- Removable plate at one corner of a transfer cart that carries the operator's controls.
- It covers an opening of 164 x 138 mm in an upright 5 mm steel skirt, which can be tapped round the opening. Free surface: 130 mm to each side of the opening's middle, 120 mm up and down.
- Devices, all for 22.3 mm holes: a stop button with a 40 mm head and a label holder 30 x 50 mm, whose middle is 10 mm above the button's; a key switch; two push buttons; a lamp.
- Bezels are 29.5 mm across. Behind each device a contact block, 30 wide and 38 high, reaches 45 mm back.
- The stop button must be easy to hit with a gloved hand.
- Dust, knocks. One per cart, 60 carts a year.

Wired devices are easiest to service when the whole plate comes off with them, so they sit on one flat panel. It is laser-cut from 2 mm S235, deburred and painted.

The panel is 200 x 176 mm and laps the opening by 18 mm at the sides and 19 mm above and below. Four M5 screws, at ±91 and ±79 mm, go into the skirt about halfway across that lap.

Two push buttons and the lamp stand in a row at the top, 56 mm apart, which leaves 26 mm between both bezels and contact blocks. The row is 46 mm above the middle, so the blocks still pass the opening by 4 mm.

The stop button has the lower left to itself: 97 mm from the key switch and 82 mm below the row. That leaves room round it for a gloved palm.

The model, in build123d:

```python
"""Control panel, drawn flat: seen from outside, x runs to the right and y up from the opening's middle. The outer face is z = 0."""

from build123d import *

CORNERS = [(1, -1), (1, 1), (-1, 1), (-1, -1)]  # signs of x and y
CLEARANCE = {3: 3.2, 5: 5.5, 6: 6.6, 8: 9, 10: 11, 12: 13.5, 16: 17.5, 20: 22}
PANEL = (200, 176)
PANEL_T = 2
PANEL_SCREWS = [(s * 91, e * 79) for s, e in CORNERS]
BUTTON_HOLE, GAUGE_D = 22.3, 52  # IEC 60947-5-1 panel hole; standard round gauge
KEY_AT = (45, -28)
STOP_AT = [(52, 40), (-52, -36), (0, 40), (0, 40)]  # one for each corner of the cart; this panel has the second
BUTTONS_AT = [(-56, 46), (0, 46), (56, 46)]


def holes(d, points):
    with Locations(*points):
        Circle(d / 2, mode=Mode.SUBTRACT)


buttons = [STOP_AT[1], KEY_AT, *BUTTONS_AT]
gauges = ()

with BuildPart() as panel:
    with BuildSketch():
        RectangleRounded(*PANEL, 6)
        holes(CLEARANCE[5], PANEL_SCREWS)
        holes(BUTTON_HOLE, buttons)
        if gauges:
            holes(GAUGE_D + 0.5, gauges)
    extrude(amount=-PANEL_T)

result = panel.part
```
